- The moving part of a gravity tap: it shuts, throttles and stays where it is left.
- Origin: where the tap's vertical bore crosses its inlet. Angles anticlockwise from above, with the inlet at 90°.
- Barrel: 31.5 mm outside, top at z = 32.5. Internal round thread 24 mm, one start, 5 mm lead, from z = 17 up. Below it the bore narrows to 20.4 mm at z = 14.5, then runs plain, 20.4 to 20 mm, down to z = −6, then a 90° conical seat with its apex at z = −16, ending at a 9.5 mm throat. The inlet enters up to z = 5.6.
- Seal: O-ring 15.54 x 2.62 mm, to keep the thread dry.
- Stop lug outside the barrel: top z = 28.8, 5 mm high, reaching 17.6 mm from the axis, its stop face parallel to the 0° line. The handle goes from 195° shut to the lug at 350°.
- The plug must come out past the lug for cleaning, without tools.
- Top: takes a snap-on cover of 23.1 mm bore with a 22.2 mm bead.
- At most 20 N by hand. Water, ethanol, bleach. 20,000 a year.

Shutting needs one reliable sealing line, so the nose is a dome of R7.5 that touches the cone on a 10.6 mm circle. In 155° the thread lifts it 2.15 mm.

The O-ring's groove is 16 mm in diameter, centred at z = 10.2. The ring stays above the inlet and inside the plain bore through the whole lift, squeezed about 17%.

The lever is 45 mm long. Shutting is estimated at 0.7 N·m, or 17.5 N at 40 mm, still to be tested. A ribbed blade hangs from its arm, starting 16.3 mm out, so it clears the barrel but laps the lug by about 1 mm. A notch under the arm lets it bend: lifting the tip about 3 mm frees the blade. A gusset backs it against the stop's force.

PP is injection moulded in a split cavity. The nose sits in a one-piece cup, so no seam crosses the seat. A pin cores the body from the top, and a barbed stub takes the cover.

CAD program (CadQuery, mm):

```python
"""Plug, about the brief's origin and at its shut height, but with the lever along 0° (+x) instead of 195°."""

from math import radians, sqrt, tan
import cadquery as cq

BARREL_TOP = 32.5
CHAMBER_D = 20
SEAT_APEX = -16
HEAD_D = 25
HEAD_TOP = 39
PLUG_D = 24
PLUG_THREAD_Z = 18
NOSE_R, NOSE_TOP = 7.5, 7
STUB_D, STUB_H, BARB = 22, 2.4, 0.5  # the cover snaps over it
NOSE_Z = SEAT_APEX + NOSE_R * sqrt(2)
GROOVE_D, GROOVE_W, GROOVE_Z = 16, 3.5, 10.2
LEVER_L, ARM_T, BLADE_X, BLADE_T, BLADE_FOOT = 45, 3.2, 16.3, 4, 22
FLEX_X, FLEX_Z = 19.5, 33  # the blade is notched under the arm, which bends there to swing it out past the lug
LEVER_SHUT, LEVER_SWING, BEVEL_L = 195, 155, 2
LEVER_OPEN = LEVER_SHUT + LEVER_SWING


def plug_bore():
    """The plug's coring"""
    nose, top = NOSE_R - 2.3, HEAD_TOP + STUB_H
    return (
        cq.Workplane("XZ")
        .moveTo(0, NOSE_Z - nose)
        .threePointArc((nose / sqrt(2), NOSE_Z - nose / sqrt(2)), (nose, NOSE_Z))
        .polyline([(nose + 0.6, GROOVE_Z + 2), (PLUG_D / 2 - 4.3, PLUG_THREAD_Z), (PLUG_D / 2 - 4.1, BARREL_TOP),
                   (STUB_D / 2 - 1.6, BARREL_TOP + 3), (STUB_D / 2 - 1.5, top), (0, top)], includeCurrent=True)
        .close()
        .revolve(360, (0, 0, 0), (0, 1, 0))
    )


land, root, low, high = CHAMBER_D / 2, GROOVE_D / 2, GROOVE_Z - GROOVE_W / 2, GROOVE_Z + GROOVE_W / 2
stub, top, arm = STUB_D / 2, HEAD_TOP + STUB_H, HEAD_TOP - 2.5

# Domed nose, O-ring groove, thread, head and barbed stub
body = (
    cq.Workplane("XZ")
    .moveTo(0, NOSE_Z - NOSE_R)
    .threePointArc((NOSE_R / sqrt(2), NOSE_Z - NOSE_R / sqrt(2)), (NOSE_R, NOSE_Z))
    .polyline([(NOSE_R + 0.15, NOSE_TOP - 1.5), (land, NOSE_TOP), (land, low - 0.1), (root, low), (root, high), (land, high + 0.1),
               (land, PLUG_THREAD_Z - 2), (PLUG_D / 2, PLUG_THREAD_Z), (PLUG_D / 2, BARREL_TOP + 1.2), (HEAD_D / 2, BARREL_TOP + 1.7), (HEAD_D / 2, HEAD_TOP - 0.05),
               (stub, HEAD_TOP), (stub, HEAD_TOP + 1), (stub + BARB, HEAD_TOP + 1.2), (stub + BARB, top - 0.8), (stub, top), (0, top)], includeCurrent=True)
    .close()
    .revolve(360, (0, 0, 0), (0, 1, 0))
)


def arm_section(half, z):
    """Outline of the lever's arm, with its ridge at height z"""
    return [(0, z - ARM_T), (half, z + 0.15 - ARM_T), (half, z - 0.15), (0, z), (-half, z - 0.15), (-half, z + 0.15 - ARM_T)]


# Lever: a tapering arm over a ribbed blade
lever = (
    cq.Workplane("YZ", origin=(7, 0, 0))
    .polyline(arm_section(9.5, HEAD_TOP - 0.1)).close()
    .workplane(offset=LEVER_L - 7)
    .polyline(arm_section(2.7, HEAD_TOP - 1.5)).close()
    .loft(combine=False)
)
bevel = (
    cq.Workplane("XY")
    .polyline([(BLADE_X + BEVEL_L, BLADE_T / 2), (BLADE_X, BLADE_T / 2), (BLADE_X, BLADE_T / 2 - BEVEL_L * tan(radians(360 - LEVER_OPEN)))])
    .close()
    .extrude(HEAD_TOP)
)
blade = (
    cq.Workplane("XZ")
    .polyline([(BLADE_X, BLADE_FOOT), (LEVER_L, BLADE_FOOT - 1), (LEVER_L, arm), (FLEX_X, arm), (FLEX_X, FLEX_Z), (BLADE_X, FLEX_Z - 1)])
    .close()
    .extrude(BLADE_T / 2, both=True)
    .edges(cq.selectors.NearestToPointSelector((BLADE_X, 0, BLADE_FOOT)))
    .fillet(2)
    .cut(bevel)  # meets the lug squarely
)
ribs = (
    cq.Workplane("XY", origin=(0, 0, arm))
    .pushPoints([(BLADE_X + 6 + 2.4 * k, 0) for k in range(5)] + [(LEVER_L - 1.2, 0)])
    .slot2D(BLADE_T + 1.4, 1.2, 90)
    .extrude(BLADE_FOOT + 0.5 - arm)
)

# Gusset under the arm that carries the stop's force
gusset = (
    cq.Workplane("YZ", origin=(FLEX_X, 0, 0))
    .polyline([(0, BLADE_FOOT), (0, FLEX_Z - 4), (6.5, FLEX_Z + 2), (6.5, arm), (-6.5, arm), (-6.5, FLEX_Z - 3)])
    .close()
    .extrude(ARM_T + 1)
)

result = body.union(lever).union(blade).union(ribs).union(gusset).cut(plug_bore())
```
